The input of a strain wave reducer is an oval that turns inside a flexible ball bearing and pushes a thin gear out at two opposite points.

The motor shaft is 18 mm with a 6 × 6 mm parallel key and offers 20 mm of length. It alone centres the part and fixes it lengthwise. Torque peaks at 4 N m, speed at 5,500 r/min.

The bearing's inner ring is 43 mm in the bore, 5.6 mm wide and about 46.9 mm outside. It is pressed on from the front with 0.02 to 0.04 mm of interference and must not creep backward. Its cage, 48.1 mm inside, must stay free.

The gear has to lift by 0.31 mm; play and seating take up another 0.02. Measured gear pairs differ, and need from 0.31 to 0.35 mm at the cam to close their backlash.

A workshop puller takes four M4 threads on a 33 mm circle in the front face, 45° off the keyway.

One solid piece does the job, because the shaft already centres it. I turn it from tempered 42CrMo4 bar, finish oval and bore in one holding so that they share an axis, and broach the keyway.

The middle size lifts by 0.33 mm: with 0.03 mm of press on the mean diameter, the oval measures 43.69 by 42.37 mm. It is made in nine grades of lift, 0.005 mm apart, and each gear pair gets the one that suits it. That is cheaper than tighter teeth.

The oval is 5.6 mm wide, like the bearing's ring. Behind it a 45.5 mm shoulder stops that ring and clears the cage by 1.3 mm a side.

A 27 mm hub brings the bore to 18 mm long. The key then presses with 440 N / (2.5 × 17.4 mm²), about 10 MPa, and 1.3 mm of wall remains outside the keyway's corners. The puller's threads pass outside the hub.

The part in CadQuery (millimetres):

```python
"""Cam. z = 0 is the shoulder that the flexible bearing is pressed against; keyway and long axis lie on x."""

import math
import cadquery as cq

EDGE = 0.3  # broken edges, and the oval's lead-in for the bearing's ring
MOUTH = 0.2
LIFT = 0.31  # about one module
CAM_D = 43  # mean of the long and the short diameter
CAM_W = 5.6
CAM_PRESS = 0.03  # on the mean diameter, the same in all grades
CAM_LIFT = LIFT + 0.02  # the flexible bearing's clearance, its balls and its seat in the flexspline take up what is over
CAM_LONG, CAM_SHORT = CAM_D + CAM_PRESS + 2 * CAM_LIFT, CAM_D + CAM_PRESS - 2 * CAM_LIFT
SHOULDER_D, SHOULDER_T = 45.5, 1.5
HUB_D, CAM_L, HUB_BLEND_R = 27, 18, 0.8
SHAFT_D = 18  # H7, for the motor's shaft
KEY_W, KEY_DEPTH = 6, 2.8  # JS9, for the DIN 6885 parallel key 6 x 6 of that shaft
CAM_PCD, CAM_HOLES, CAM_THREAD = 33, 4, 4

hub_end = CAM_W - CAM_L
oval = cq.Workplane("XY").ellipse(CAM_LONG / 2, CAM_SHORT / 2).extrude(CAM_W).edges(">Z").chamfer(EDGE)
hub = (
    cq.Workplane("XZ")
    .moveTo(0, hub_end)
    .lineTo(HUB_D / 2 - EDGE, hub_end)
    .lineTo(HUB_D / 2, hub_end + EDGE)
    .lineTo(HUB_D / 2, -SHOULDER_T - HUB_BLEND_R)
    .tangentArcPoint((HUB_BLEND_R, HUB_BLEND_R))
    .lineTo(SHOULDER_D / 2 - EDGE, -SHOULDER_T)
    .lineTo(SHOULDER_D / 2, -SHOULDER_T + EDGE)
    .lineTo(SHOULDER_D / 2, 0)
    .lineTo(0, 0)
    .close()
    .revolve(360, (0, 0, 0), (0, 1, 0))
)
keyway = (
    cq.Workplane("XY")
    .rect(SHAFT_D / 2 + KEY_DEPTH, KEY_W, centered=(False, True))
    .extrude(CAM_L, both=True)
)

cam = (
    oval.union(hub)
    .faces(">Z")
    .workplane(origin=(0, 0, CAM_W))
    .hole(SHAFT_D)
    .edges("%CIRCLE")
    .filter(lambda edge: math.isclose(edge.radius(), SHAFT_D / 2))
    .chamfer(EDGE)
    .cut(keyway)
    .faces(">Z")
    .workplane(origin=(0, 0, CAM_W))
    .polarArray(CAM_PCD / 2, 180 / CAM_HOLES, 360, CAM_HOLES)
    .cskHole(CAM_THREAD, CAM_THREAD + 2 * MOUTH, 90)
)

result = cam
```
